Beams in pairs squeeze the upper and lower yokes of a transformer core, 600 a year, and the core with its coils, an estimated 770 kg, is lifted by the lower pair. From the yoke's middle, M16 clamping bolts pass at 510 mm each way, beyond the yoke's end at 470 mm, and upright M12 tie rods at 575 mm, 24 mm out from the beam's back; on that line one of the upper beams also takes wooden lead holders on 4.8 mm screws at ±95, ±285, 390 and 470 mm and an M8 earth lug at -470 mm. Blocks 38 mm deep under and over the coils bear on the beams 50.8 mm from the yoke's centreline, and in transport at 0.8 g two stops at each end of the tank, 1184 mm apart and 9.5 mm wide, catch the lower beams.

Each beam needs a flat back against the yoke, ledges for the coil blocks and room for upright rods. A channel has all three, so it is sawn from S235 stock, drilled and painted.

At 101.6 mm high, its flanges lie 50.8 mm from the centreline, where the blocks bear, and at 44.45 mm deep they carry the full 38 mm of a block. The tie rods pass through holes in the flanges, and the clamping bolts through the web.

In a lift each rod carries 770 x 9.81 / 4 = 1.9 kN, and its nut pulls under a lower beam's top flange. With a 5 mm wall it would pull 19 mm from the web: over some 40 mm of flange that is 6 x 1900 x 19 / (40 x 5²) = 217 MPa, near yield and too much for a lift, where half of yield, 118 MPa, is a usual limit. So the wall is 8 mm, which gives 6 x 1900 x 16 / (40 x 8²) = 71 MPa.

The thicker wall asks something of two neighbours. The clamping bolts grip 182 mm instead of 176, and at 200 mm they would end inside their lock nuts, so their designer is asked for the next stock length, 220 mm. The designer of the lead holders that fit between the flanges is asked for 6 mm less height there and 3 mm less depth at the web.

The length of 1182 mm leaves 1 mm to the stop at each end. At 0.8 g a stop pushes with 3 kN on the end of the 8 mm lower flange, about 40 MPa.

The small holes for lead holders and earth lug go through one flange only. Every beam gets them, though not every one uses them, so a single part serves all four places.

The part in CadQuery (millimetres):

```python
"""Yoke clamp."""

import cadquery as cq

INCH = 25.4
CLEAR = {5: 5.5, 6: 6.6, 8: 9, 10: 11, 12: 13.5, 16: 17.5, 20: 21}
SKID_W = 4 * INCH
SKID_H = 1.75 * INCH
CLAMP_WALL = 8  # the core hangs on the lower beams' flanges in a lift
CORE_STEPS = ((160, 57), (145, 88), (120, 120), (90, 144), (50, 162))  # strip width, stack: 205 cm2 in a 170 circle, 1.65 T at 7.2 V a turn
CLAMP_L = 1182
CLAMP_BOARD = 2
YOKE_STUD_Y = 510
TIE_X = 107
TIE_Y = 575
CLAMP_X = CORE_STEPS[-1][1] / 2 + CLAMP_BOARD
TAP_Y = 450
LEAD_CLEAT_YS = (-285, -95, 95, 285)
COMB_SCREW_YS = (TAP_Y - 60, TAP_Y + 20)
CORE_BOND_Y = -470


def channel(width, height, wall, length):
    """A channel with its back on y = 0."""
    z = width / 2
    return (
        cq.Workplane("YZ")
        .polyline([(0, -z), (height, -z), (height, wall - z), (wall, wall - z), (wall, z - wall), (height, z - wall), (height, z), (0, z)])
        .close()
        .extrude(length / 2, both=True)
    )


back = cq.Workplane("XZ")
flange = cq.Workplane("XY", origin=(0, TIE_X - CLAMP_X, SKID_W / 2))

clamp = (
    channel(SKID_W, SKID_H, CLAMP_WALL, CLAMP_L)
    .copyWorkplane(back)
    .pushPoints([(-YOKE_STUD_Y, 0), (YOKE_STUD_Y, 0)])
    .hole(CLEAR[16])
    .copyWorkplane(flange)
    .pushPoints([(-TIE_Y, 0), (TIE_Y, 0)])
    .hole(CLEAR[12])
    .copyWorkplane(flange)
    .pushPoints([(CORE_BOND_Y, 0)])
    .hole(CLEAR[8], CLAMP_WALL)
    .copyWorkplane(flange)
    .pushPoints([(x, 0) for x in LEAD_CLEAT_YS + COMB_SCREW_YS])
    .hole(CLEAR[5], CLAMP_WALL)
)

result = clamp
```
